Please design the inboard half of a wheel gearbox for an indoor robot. It holds the motor and one bearing of each shaft, and keeps grease in and hair out.

Datum: wheel axis at the joint with the outboard half. u runs toward the motor, v up, z outboard.

- Wheel shaft at u 0: 608 bearing (22 × 7), z −15 to −8.
- Intermediate shaft at u 31: 695 bearing (13 × 4), z −11.5 to −7.5. Its gear is 45.8 across, z −6.8 to −0.8.
- Motor at u 58.2: face at z −14, pilot 16, three M3 threads on a 26 circle; pinion beside the gear.
- Pivot at u 92, v −35: flanged bush, 8 outside, flange on z −14.
- Spring lever: 2 mm plate on the face z −14, bolted through at u −24, v ±20.5.
- Outboard half: holds the wheel shaft's gear, 51.3 across, z 0 to 8. Its M3 threads are at the lever's two bolts, at u 73, v 17.5 and at u 57.5, v −30; its 3 mm dowel holes are at u −31, v 0 and u 84.7, v −27.4.

At peak the wheel shaft's bearing takes about 60 N. Most of the unit's weight rides on the driven tyre, so weight helps grip. One to a robot, 3,000 a year.

Weight is welcome and the shape is all seats and bosses, so I die-cast it in zinc. The wall is 2.5 and the floor 3, following the gears and the pivot in tangent arcs. Drafts are 1.5° outside and 3° inside, but 4° on the bearings' bosses inside and 3° on the one outside.

Casting alone won't hold shaft centres, so seats, motor bore, pivot and dowel holes are machined in one set-up. Two 3 mm dowels, 6 deep on a shoulder, line up the halves, and four M3 screws close them. Two of these also hold the spring lever.

The bearing seats are bored 0.01 over size, so the outer rings slide in. They are 0.15 deeper than the bearings need, so closing the screws never squeezes the balls. Behind each seat a relief keeps the shoulder off the inner ring. The 608 reaches past the floor, so a round boss stands out to z −18 there.

The motor centres in a 16 mm bore and is screwed on from inside, before the gears go in.

The model, in CadQuery:

```python
"""Right gear lid."""

from math import acos, atan2, cos, degrees, dist, radians, sin, tan
import cadquery as cq

PIVOT_AT = (92, -35)  # in the robot the motor's end is tilted up by 8 degrees, which puts the pivot 96 ahead of the axle and 23 above the ground: so low that the tyre's pull hardly jacks the body
FIRST_M = 0.8
FIRST_TEETH = (12, 56)
FINAL_M = 1
FINAL_TEETH = (12, 50)
LAY_U = FINAL_M * sum(FINAL_TEETH) / 2
MOTOR_U = LAY_U + FIRST_M * sum(FIRST_TEETH) / 2
ROOMS = [((0, 0), 27.3), ((45, -66), -42), (PIVOT_AT, 6.5), ((MOTOR_U, 0), 18.5), ((LAY_U, 0), 24.3)]  # centres and radii round the inside of the case; a negative radius is hollow
CASE_WALL = 2.5
CASE_FLOOR = 3
LID_Z = -14
CASE_SCREWS = [(-24, 20.5), (-24, -20.5), (73, 17.5), (57.5, -30)]
DOWELS, DOWEL_D = [(-31, 0), (84.7, -27.4)], 3  # m6 pins in the lid's H7 holes, drawn at their nominal size
DOWEL_DEPTH = 6
DOWEL_VENT_D = 2.5
AXLE_BEARING, LAY_BEARING = (8, 22, 7, 12.5), (5, 13, 4, 7.6)  # 608 and 695: bore, outside, width, inner ring
AXLE_SEATS, LAY_SEATS = (-15, 14), (-11.5, 10)  # where each bearing begins
SEAT_PLAY = 0.01
END_FLOAT = 0.15  # the lid's seats are deeper by this, so that its screws never load the balls
MOTOR_PILOT_D = 16
MOTOR_SCREWS = [(13 * cos(radians(a)), 13 * sin(radians(a))) for a in (0, 120, 240)]
BUSH_D = 8
M3_CLEAR = 3.4


def slope(angle):
    return tan(radians(angle))


def peg(at, d, z0, z1, draft):
    """A round boss or hole that is d across at z0 and narrows by its draft toward z1."""
    high = abs(z1 - z0)
    return cq.Solid.makeCone(d / 2, d / 2 - high * slope(draft), high, cq.Vector(*at, z0), cq.Vector(0, 0, z1 - z0))


def holes(points, d, z0, z1):
    return cq.Workplane("XY", origin=(0, 0, z0)).pushPoints(points).circle(d / 2).extrude(z1 - z0)


def case_outline(grow, z):
    """Tangent lines and arcs round the gear rooms and the pivot."""
    rounds = [(centre, r + grow) for centre, r in ROOMS]
    pairs = list(zip(rounds, rounds[1:] + rounds[:1]))
    turns = [degrees(atan2(b[1] - a[1], b[0] - a[0]) - acos((ra - rb) / dist(a, b))) for (a, ra), (b, rb) in pairs]

    def on(centre, r, angle):
        return centre[0] + r * cos(radians(angle)), centre[1] + r * sin(radians(angle))

    path = cq.Workplane("XY", origin=(0, 0, z)).moveTo(*on(*rounds[0], turns[0]))
    for (a, b), come, go in zip(pairs, turns, turns[1:] + turns[:1]):
        sweep = (go - come) % 360 - 360 * (b[1] < 0)
        path = path.lineTo(*on(*b, come)).threePointArc(on(*b, come + sweep / 2), on(*b, go))
    return path.wire().val()


def case_form(grow, z0, z1, draft):
    outlines = [case_outline(grow, z0), case_outline(grow - abs(z1 - z0) * slope(draft), z1)]
    return cq.Workplane(obj=cq.Solid.makeLoft(outlines, True))


def gear_lid_casting():
    """The lid as cast: wall, floor, and the bosses of screws, dowels, pivot and bearings."""
    floor = LID_Z + CASE_FLOOR
    casting = case_form(CASE_WALL, 0, LID_Z, 1.5)
    for at in CASE_SCREWS:
        casting = casting.union(peg(at, 8, 0, LID_Z, 1.5))
    casting = casting.union(peg(DOWELS[0], 7, 0, LID_Z, 1.5))
    casting = casting.cut(case_form(slope(3), 1, floor, 3).edges("<Z").fillet(1))
    return (
        casting
        .union(peg(PIVOT_AT, 15.6, floor, 0, 3))
        .union(peg(DOWELS[1], 7.8, floor, 0, 3))
        .union(peg((0, 0), 28.6, floor - 1, AXLE_SEATS[0] + AXLE_BEARING[2], 4))
        .union(peg((LAY_U, 0), 18.6, floor - 1, LAY_SEATS[0] + LAY_BEARING[2], 4))
        .union(peg((0, 0), 28.6, LID_Z + 1, AXLE_SEATS[0] - 3, 3))
    )


def seat(at, d, mouth, floor):
    """The bored seat of a bearing d across, with a lead-in at its mouth."""
    r = (d + SEAT_PLAY) / 2
    return (
        cq.Workplane("XZ")
        .polyline([(0, mouth), (r + 0.4, mouth), (r, mouth - 0.4), (r, floor), (0, floor)])
        .close()
        .revolve(360, (0, 0, 0), (0, 1, 0))
        .translate((*at, 0))
    )


AXLE_RELIEF_D, LAY_RELIEF_D = 19, 10  # the shoulders touch the outer rings only


def make_right_gear_lid():
    lid = gear_lid_casting()
    for at, size, seats in (((0, 0), AXLE_BEARING, AXLE_SEATS), ((LAY_U, 0), LAY_BEARING, LAY_SEATS)):
        lid = lid.cut(seat(at, size[1], seats[0] + size[2], seats[0] - END_FLOAT))
    lid = (
        lid
        .cut(holes([(0, 0)], AXLE_RELIEF_D, -9, AXLE_SEATS[0] - 0.8))
        .cut(holes([(LAY_U, 0)], LAY_RELIEF_D, -9, LAY_SEATS[0] - 0.5))
        .cut(holes([PIVOT_AT], BUSH_D, 0, LID_Z))
        .cut(holes(CASE_SCREWS, M3_CLEAR, 0, LID_Z))
        .cut(holes(DOWELS, DOWEL_VENT_D, 0, LID_Z))
        .cut(holes(DOWELS, DOWEL_D, 0, -DOWEL_DEPTH))
    )
    for at in DOWELS:
        lid = lid.cut(peg(at, DOWEL_D + 0.6, 0, -0.5, 45))
    return (
        lid
        .cut(holes([(MOTOR_U, 0)], MOTOR_PILOT_D, -9, LID_Z))
        .cut(holes([(MOTOR_U + u, v) for u, v in MOTOR_SCREWS], M3_CLEAR, -9, LID_Z))
    )


result = make_right_gear_lid()
```
